A cord leaves a winch in an arm's base, running outward, and must end up running straight up the arm. Design the housing for the two idlers that turn it. Heights are from the deck's top, radii from the arm's axis.

- **Cord:** 0.6 mm, arrives at -1.7 mm and leaves upward at radius 10.6 mm. Pull up to 267 N.
- **Idlers:** 5.8 mm across, 2.3 mm wide, cord at 2.7 mm radius, on 2 x 6 mm pins. The cord must not slip in beside them.
- **Deck:** 3 mm thick, with a window 8.1 mm wide from 23.45 mm to a round end at 32.55 mm. An M2 screw comes up at 7.2 mm.
- **Drum:** top at 0.4 mm, 11.8 mm across, centred at 15.6 mm and 5.2 mm to one side.
- **Collar:** covers the housing out to 15.75 mm, with a notch 8.2 mm wide and 7.2 mm high.
- **Cable bush:** on the arm's axis, 10 mm across and 1 mm high.

We need 600 a year, and the housing is in plain view.

The outer idler turns the cord right round, so its pin carries 2 x 267 = 534 N. That settles on steel with a cheek on each side. I mill it from free-cutting flat bar.

The body is 8 mm wide with a 2.6 mm slot, which leaves 2.7 mm cheeks. The gap beside an idler is 0.15 mm, too narrow for the cord. The outer pin sits at radius 27.3 mm and 1 mm height, which puts the idler's underside on the arriving cord. The inner pin at 13.3 mm sends the cord up at 10.6 mm, through an opening in the top. Both holes are reamed in line to 1.98 mm and grip the pins.

A foot drops 2.4 mm into the deck's window and takes the inward pull; the M2 thread and the collar's notch keep the housing from lifting. Underneath, a 0.6 mm relief clears the drum. The top is flat and 7.1 mm high out to 15 mm, 0.75 mm inside the collar's edge, then slopes down 10° outward with rounded edges.

The part in build123d (millimetres):

```python
"""Idler housing, called a rib below. Heights are from the floor, with the deck's top at 31; x is the radius from the arm's axis."""

from build123d import *

BASE_H = 31
DRUM_ROOF, RIB_RELIEF = 31.6, (9.3, 22)  # the underside is relieved over the drum
CHANNEL_W = 2.6
RIB_W, RIB_IN, RIB_OUT = 8, 5.2, 32.5
RIB_TOP, RIB_KNEE, RIB_SLOPE, RIB_EDGE_R = 38.1, 15, 10, 0.5
RIB_ROOF = 0.75
RIB_FOOT_IN, RIB_FOOT_Z, RIB_FOOT_R = 23.5, 28.6, 1.6
RIB_SLOT, RIB_VENT, RIB_VENT_W, RIB_VENT_Z = (9.4, 31.1), (9.2, 15.7), 2.8, 35.6  # room for the idlers, and the cord's way up
RIB_SCREW_AT = 7.2
PIN_TIGHT = 1.98
IDLER_R = 2.7
OUTER_IDLER = (27.3, 32)
COLLAR_TOP = 52
LINE_R = 10.6
INNER_IDLER = (LINE_R + IDLER_R, 34.7)
DOWN = (Align.CENTER, Align.CENTER, Align.MAX)
SLOT_CEILING = Plane((RIB_KNEE, 0, RIB_TOP), x_dir=Vector(1, 0, 0).rotate(Axis.Y, RIB_SLOPE), z_dir=Vector(0, 0, 1).rotate(Axis.Y, RIB_SLOPE)).offset(-RIB_ROOF)


def rib_plan(start, play=0.0, inner_r=RIB_FOOT_R):
    """A deck rib from above, from radius start to its round end."""
    with BuildSketch() as plan:
        with Locations((start - play, 0)):
            Rectangle(RIB_OUT - RIB_W / 2 - start + play, RIB_W + 2 * play, align=(Align.MIN, Align.CENTER))
        with Locations((RIB_OUT - RIB_W / 2, 0)):
            Circle(RIB_W / 2 + play)
        fillet(plan.vertices().group_by(Axis.X)[0], inner_r + play)
    return plan.sketch


def idler_slot_plan():
    """The idlers' slot, in the plane of its ceiling."""
    ends = [SLOT_CEILING.to_local_coords(Vector(u, 0, z)).X for u, z in zip(RIB_SLOT, (INNER_IDLER[1], OUTER_IDLER[1]))]
    with BuildSketch() as plan:
        with Locations((sum(ends) / 2, 0)):
            SlotOverall(ends[1] - ends[0], CHANNEL_W)
    return plan.sketch


def rib_vent_plan():
    with BuildSketch() as plan:
        with Locations((sum(RIB_VENT) / 2, 0)):
            SlotOverall(RIB_VENT[1] - RIB_VENT[0], RIB_VENT_W)
    return plan.sketch


def sloping_rib():
    """The rib with its slope and its rounded edge carried on to the inner end."""
    with BuildPart() as rib:
        extrude(Plane.XY.offset(BASE_H) * rib_plan(RIB_IN), COLLAR_TOP - BASE_H)
        split(bisect_by=SLOT_CEILING.offset(RIB_ROOF), keep=Keep.BOTTOM)
        fillet(rib.faces().filter_by(SLOT_CEILING).edges(), RIB_EDGE_R)
    return rib.part


with BuildPart() as housing:
    add(sloping_rib())
    split(bisect_by=Plane.XY.offset(RIB_TOP), keep=Keep.BOTTOM)
    extrude(Plane.XY.offset(RIB_FOOT_Z) * rib_plan(RIB_FOOT_IN), BASE_H - RIB_FOOT_Z)
    extrude(SLOT_CEILING * idler_slot_plan(), -12, mode=Mode.SUBTRACT)
    extrude(Plane.XY.offset(RIB_TOP) * rib_vent_plan(), RIB_VENT_Z - RIB_TOP, mode=Mode.SUBTRACT)
    with Locations((sum(RIB_RELIEF) / 2, 0, DRUM_ROOF)):
        Box(RIB_RELIEF[1] - RIB_RELIEF[0], RIB_W, DRUM_ROOF - BASE_H, align=DOWN, mode=Mode.SUBTRACT)
    with Locations((RIB_SCREW_AT, 0, RIB_TOP)):
        Hole(2 / 2)
    with BuildSketch(Plane.XZ):
        with Locations(OUTER_IDLER, INNER_IDLER):
            Circle(PIN_TIGHT / 2)
    extrude(amount=RIB_W, both=True, mode=Mode.SUBTRACT)

result = housing.part
```
